- Two a year, for the right side of a six-wheeled rover.
- Job: the outer half of the main suspension arm. A flat plate closes the inner side, 25.4 mm away.
- Datum: body pivot; x aft, y up, in mm.
- Body pivot: a 13 mm hub, pressed in at (0, 0).
- Front beam: turns on an 8 mm pin at (-92, -33), between the two sides. It is 23 wide, its top edge lies 12 above the pin, and it swings until that edge rises 31° toward the front or 39° toward the rear.
- M3 spacers to the plate: (-107, -7) and (-55, 16), which stop the beam; (68, -39); and (-95, 26), which also takes a levelling link.
- Rear steering foot: a tongue 25.4 thick, with M3 screws at (148, -39) and (138, -47).
- Worst bending: 48 N upward at the rear wheel, x = 210.
- Sand, dust and knocks from rocks.

The arm has to be deep in side view, hollow for the swinging beam, and cheap at two a year. Laser-cut 5052-H32 sheet, 1.5 mm thick, does this with two folds.

The web carries the pivots and screws. One flange runs along the top edge and covers the inner plate. A second starts at the knee and runs down the front edge, but only for 40 mm: with the beam fully raised, its top crosses that edge about 43 mm from the knee. The underside stays open for the same beam.

Bending is mild. At the pivot the moment is 48 × 210 = 10 N m, and two webs 67 mm deep take it at about 5 MPa. That leaves room for lightening holes in web and flanges.

The pivot holes are reamed after folding.

CAD program (build123d, mm):

```python
"""Right rocker."""

import math
from build123d import *

REAR_X = 250
CORNER_Y = 150  # steering axes
LINK_Y = 125  # middle plane of rocker and bogie
SPLAY = 25  # the link ends turn outward by this angle
ROCKER_X, ROCKER_Z = 40, 186
BOGIE_X, BOGIE_Z = -52, 153
STEER_Z = 161  # seat of the steering housings
BOGIE_RANGE = 35
CLEAR = {2: 2.4, 2.5: 2.9, 3: 3.4, 4: 4.5, 5: 5.5}
SHEET = 1.5  # links, chassis and brackets; inside bends have a radius of one thickness
BOGIE_W = 23
KINK = (CORNER_Y - LINK_Y) / math.sin(math.radians(SPLAY))  # from the steering axis to the link's middle plane
TONGUE_SCREWS = [(8.5, 13), (18, 5)]
REAR_TONGUE_Z = 134 - STEER_Z
PIVOT_D = 8
BUSH_FLANGE_T = 1
LINK_HUB_D = 13
END_PLAY = 0.2
BOGIE_SLOPE = 4
BOGIE_TOP = 12
ROCKER_GAP = BOGIE_W + 2 * (BUSH_FLANGE_T + END_PLAY)
ROCKER_W = ROCKER_GAP + 2 * SHEET
KNEE, TAIL_TOP, TAIL_BOTTOM, NOSE, NOSE_R = (-98, 35), (153, -20), (153, -53), (-156, -54), 10
KNEE_FLANGE_L = 40
NOSE_HOLE = ((-138, -43), 11)
ROCKER_HOLES = [((46, -10), 5), ((72, -16), 6), ((97, -22), 6), ((120, -28), 6), ((-45, 11), 5), ((-111, -26), 4), ((-17, -22), 3), ((9, -22), 3)]
FLANGE_HOLE_D, KNEE_HOLE, TOP_HOLE = 8, 24, 40  # from the knee and from the tail
ROCKER_WINDOW = [(-100, -2), (-85, 11), (-56, 1)]
SPACER_D = 6
BOGIE_STOP_REACH = (-26, 60)
KNEE_SPACER, LOW_SPACER = (-95, 26), (68, -39)
LOW = (Align.CENTER, Align.CENTER, Align.MIN)


def flat(v):
    return (v.X, v.Y)


def outline(points, at=Plane.XY):
    """A face through these corners; a third number rounds a corner."""
    face = Face(Wire.make_polygon([Vector(p[0], p[1]) for p in points]))
    for p in points:
        if len(p) > 2:
            face = face.fillet_2d(p[2], [face.vertices().sort_by_distance((p[0], p[1], 0))[0]])
    return at * (face if face.normal_at().Z > 0 else -face)


def strip(points, t, r, at):
    """The section of a folded strip along this middle line, with bends of inside radius r."""
    line = [Vector(*p) for p in points]
    ways = [(b - a).normalized() for a, b in zip(line, line[1:])]
    edges = {1: [], -1: []}
    for p, before, after in zip(line, [ways[0], *ways], [*ways, ways[-1]]):
        across = (before + after).normalized().rotate(Axis.Z, 90)
        across *= t / 2 / across.dot(before.rotate(Axis.Z, 90))
        turn = before.cross(after).Z
        for side in edges:
            edges[side].append(flat(p + across * side) + ((r if turn * side > 0 else r + t,) if abs(turn) > 1e-6 else ()))
    return outline(edges[-1] + edges[1][::-1], at)


def flange(start, end, out, up, t, height):
    """A square flange on the edge from start to end of a sheet's outer face: it leaves toward out and stands height toward up."""
    start, end, out, up = Vector(start), Vector(end), Vector(out), Vector(up)
    face = strip([(0, t / 2), (1.5 * t + 0.01, t / 2), (1.5 * t + 0.01, height)], t, t, Plane(start, out, out.cross(up)))
    return Solid.extrude(face, end - start)


def seat(point, way):
    """A place whose z axis points this way."""
    return Plane(Vector(point), z_dir=Vector(way)).location


BOGIE_ON_ROCKER = Vector(BOGIE_X - ROCKER_X, BOGIE_Z - ROCKER_Z)
KINK_X = KINK * math.cos(math.radians(SPLAY))
ROCKER_FOOT_SCREWS = [(REAR_X - KINK_X - x - ROCKER_X, STEER_Z + REAR_TONGUE_Z + z - ROCKER_Z) for x, z in TONGUE_SCREWS]
BOGIE_STOPS = [flat(BOGIE_ON_ROCKER + Vector(reach, BOGIE_TOP + SPACER_D / 2).rotate(Axis.Z, BOGIE_SLOPE + math.copysign(BOGIE_RANGE, reach))) for reach in BOGIE_STOP_REACH]
ROCKER_SPACERS = [*BOGIE_STOPS, LOW_SPACER, KNEE_SPACER]


def rocker_web(grow):
    """The side of a rocker; grow raises its upper edges."""
    knee, tail, nose = Vector(KNEE), Vector(TAIL_TOP), Vector(NOSE)
    top, front = (tail - knee).normalized().rotate(Axis.Z, 90), (knee - nose).normalized().rotate(Axis.Z, 90)
    peak = knee + (top + front) * (grow / (1 + top.dot(front)))
    with BuildSketch() as web:
        add(outline([(NOSE[0] + grow / front.X, NOSE[1], NOSE_R), (*TAIL_BOTTOM, 2), (tail.X, tail.Y + grow / top.Y), flat(peak)]))
        add(outline([(*p, 1.2) for p in ROCKER_WINDOW]), mode=Mode.SUBTRACT)
        for at, d in [((0, 0), LINK_HUB_D), (flat(BOGIE_ON_ROCKER), PIVOT_D), NOSE_HOLE, *ROCKER_HOLES, *((p, CLEAR[3]) for p in ROCKER_SPACERS + ROCKER_FOOT_SCREWS)]:
            with Locations(at):
                Circle(d / 2, mode=Mode.SUBTRACT)
    return web.sketch


def make_left_rocker():
    """The outer web, with the top and knee flanges folded over the inner plate."""
    face = Vector(0, 0, ROCKER_W / 2)
    knee, tail, nose = (Vector(p) + face for p in (KNEE, TAIL_TOP, NOSE))
    back, down = (tail - knee).normalized(), (nose - knee).normalized()
    with BuildPart() as rocker:
        extrude(Plane.XY.offset(ROCKER_GAP / 2) * rocker_web(0), SHEET, dir=(0, 0, 1))
        add(flange(knee + back * 0.5, tail - back, back.rotate(Axis.Z, 90), (0, 0, -1), SHEET, ROCKER_W))
        add(flange(knee + down * 0.5, knee + down * KNEE_FLANGE_L, down.rotate(Axis.Z, -90), (0, 0, -1), SHEET, ROCKER_W))
        with Locations(seat(knee + down * KNEE_HOLE - face, down.rotate(Axis.Z, -90)), seat(tail - back * TOP_HOLE - face, back.rotate(Axis.Z, 90))):
            Cylinder(FLANGE_HOLE_D / 2, 3 * SHEET, align=LOW, mode=Mode.SUBTRACT)
    return rocker.part


result = mirror(make_left_rocker(), Plane.XY)
```
